Design the upper deck of a quadcopter, which roofs the electronics bay and carries a 1.5 kg battery. At full throttle the four rotors lift with 216 N. Frame and battery alone have a mass of 2.1 kg, so without payload the battery can press on the deck with up to 155 N. It rests on eight 5 mm standoffs with M3 threads. From the frame's centre, nose towards -y, they stand at (±18.25, -132.7), (±15.7, ±42.4) and (±10.4, 124.3) mm. The battery is held by 20 mm straps, and its leads must be able to pass down into the bay. A 19 mm wide camera tilts just ahead of the front standoffs. A small board may hang under the tail on a 30.5 mm square (M3) or on 25.5 or 20 mm squares (M2). It flies outdoors with constant vibration, and weight this high up is unwelcome. Yearly need: 2,000.

The longest gap between standoffs is 90.3 mm, at the front. With all 155 N in its middle the moment is 155 × 90.3 / 4 = 3,499 N mm. Carbon-epoxy sheet 2 mm thick and 47 mm wide has 21 mm left beside a 26 mm strap slot, which gives at most 3,499 / 14 = 250 MPa. That is half of the sheet's 500 MPa, so 2 mm is enough.

The plate is drilled and routed. Its edges are then broken on both faces, because straps and leads run over them. Two 20 mm openings take the leads, and two 26 x 5 mm slots pass a 20 mm strap. A notch 27.5 mm wide at the nose gives the camera room to tilt. The tail narrows to a fork, with a round eye of 4 mm radius about each rear standoff screw. Ahead of the fork are the three board squares and slots for cable ties.

The part in CadQuery (millimetres):

```python
"""Top plate. Roofs the bay and carries the battery."""

from math import radians, tan
import cadquery as cq

TOP_T = 2
M2_HOLE = 2.1
M3_HOLE = 3.2
FRONT_POST = (18.25, -132.7)
INNER_POST = (15.7, 42.4)
REAR_POST = (10.4, 124.3)
STACK, MIDI_STACK, MINI_STACK = 30.5, 25.5, 20  # FPV board squares: M3, M2, M2
TIE_W, TIE_SHORT, TIE_LONG, TIE_PITCH = 2.5, 13.5, 18.5, 8.7
STRAP_L, STRAP_W = 26, 5
BODY_W = 47
STEP_R = 2
TOP_NOSE_Y, TOP_NOSE_R = -137.4, 4.7
TOP_NOTCH_W, TOP_NOTCH_Y, NOTCH_R = 27.5, -122, 2
LEAD_HOLE_D, LEAD_HOLE_Y = 20, 59
STRAP_Y = 27
TOP_MOUNT_Y, TOP_TIES_Y = 91.5, 93.6
TOP_TAIL_TAPER_Y, TOP_TAIL_ANGLE, TOP_TAIL_R = 119, 36, 2.5
TOP_FORK_W, TOP_FORK_Y, TOP_EYE_R = 16.5, 110.3, 4


def line_at(point, angle, x=None, y=None):
    """Where the line through a point at an angle reaches x, or y."""
    slope = tan(radians(angle))
    return (x, point[1] + (x - point[0]) * slope) if y is None else (point[0] + (y - point[1]) / slope, y)


def pair(x, y):
    return [(-x, y), (x, y)]


def four(x, y):
    return pair(x, -y) + pair(x, y)


def other_side(corners):
    return [(-x, y) for x, y in reversed(corners)]


INNER_POSTS = four(*INNER_POST)
END_POSTS = pair(*FRONT_POST) + pair(*REAR_POST)


def board_mount(y, squares):
    """Holes for boards of several sizes, on one centre."""
    holes = cq.Workplane("XY")
    for square in squares:
        corners = [(cx, y + cy) for cx, cy in four(square / 2, square / 2)]
        diameter = M3_HOLE if square == STACK else M2_HOLE
        holes = holes.pushPoints(corners).circle(diameter / 2).extrude(TOP_T)
    return holes


def tie_slots(y):
    """Three slots for cable ties."""
    return (
        cq.Workplane("XY")
        .pushPoints([(0, y)])
        .slot2D(TIE_LONG, TIE_W)
        .extrude(TOP_T)
        .pushPoints([(0, y - TIE_PITCH), (0, y + TIE_PITCH)])
        .slot2D(TIE_SHORT, TIE_W)
        .extrude(TOP_T)
    )


half = [
    (TOP_NOTCH_W / 2, TOP_NOTCH_Y),
    (TOP_NOTCH_W / 2, TOP_NOSE_Y),
    (BODY_W / 2, TOP_NOSE_Y),
    (BODY_W / 2, TOP_TAIL_TAPER_Y),
    line_at((BODY_W / 2, TOP_TAIL_TAPER_Y), 90 + TOP_TAIL_ANGLE, x=TOP_FORK_W / 2),
    (TOP_FORK_W / 2, TOP_FORK_Y),
]
plate = cq.Workplane("XY").polyline(half + other_side(half)).close().extrude(TOP_T)

# Nose, tail and notch corners
plate = plate.edges("|Z").edges("<Y").fillet(TOP_NOSE_R)
plate = plate.edges("|Z").filter(lambda e: e.Center().y > TOP_TAIL_TAPER_Y - 1).fillet(TOP_TAIL_R)
plate = (
    plate.edges("|Z")
    .filter(lambda e: min(abs(e.Center().y - TOP_NOTCH_Y), abs(e.Center().y - TOP_FORK_Y)) < 0.01)
    .fillet(NOTCH_R)
)

# Eyes around the rear posts, blended into the fork
eye = cq.Workplane("XY").center(*REAR_POST).circle(TOP_EYE_R).extrude(TOP_T)
plate = plate.union(eye).union(eye.mirror("YZ"))
plate = (
    plate.edges("|Z")
    .filter(
        lambda e: abs(abs(e.Center().x) - TOP_FORK_W / 2) < 0.01
        and abs(e.Center().y - REAR_POST[1]) < TOP_EYE_R
    )
    .fillet(STEP_R)
)

# Openings
lead_holes = (
    cq.Workplane("XY")
    .pushPoints([(0, -LEAD_HOLE_Y), (0, LEAD_HOLE_Y)])
    .circle(LEAD_HOLE_D / 2)
    .extrude(TOP_T)
)
strap_slots = (
    cq.Workplane("XY")
    .pushPoints([(0, -STRAP_Y), (0, STRAP_Y)])
    .slot2D(STRAP_L, STRAP_W)
    .extrude(TOP_T)
)
post_holes = (
    cq.Workplane("XY")
    .pushPoints(INNER_POSTS + END_POSTS)
    .circle(M3_HOLE / 2)
    .extrude(TOP_T)
)
result = (
    plate.cut(lead_holes)
    .cut(strap_slots)
    .cut(board_mount(TOP_MOUNT_Y, (STACK, MIDI_STACK, MINI_STACK)))
    .cut(tie_slots(TOP_TIES_Y))
    .cut(post_holes)
)
```
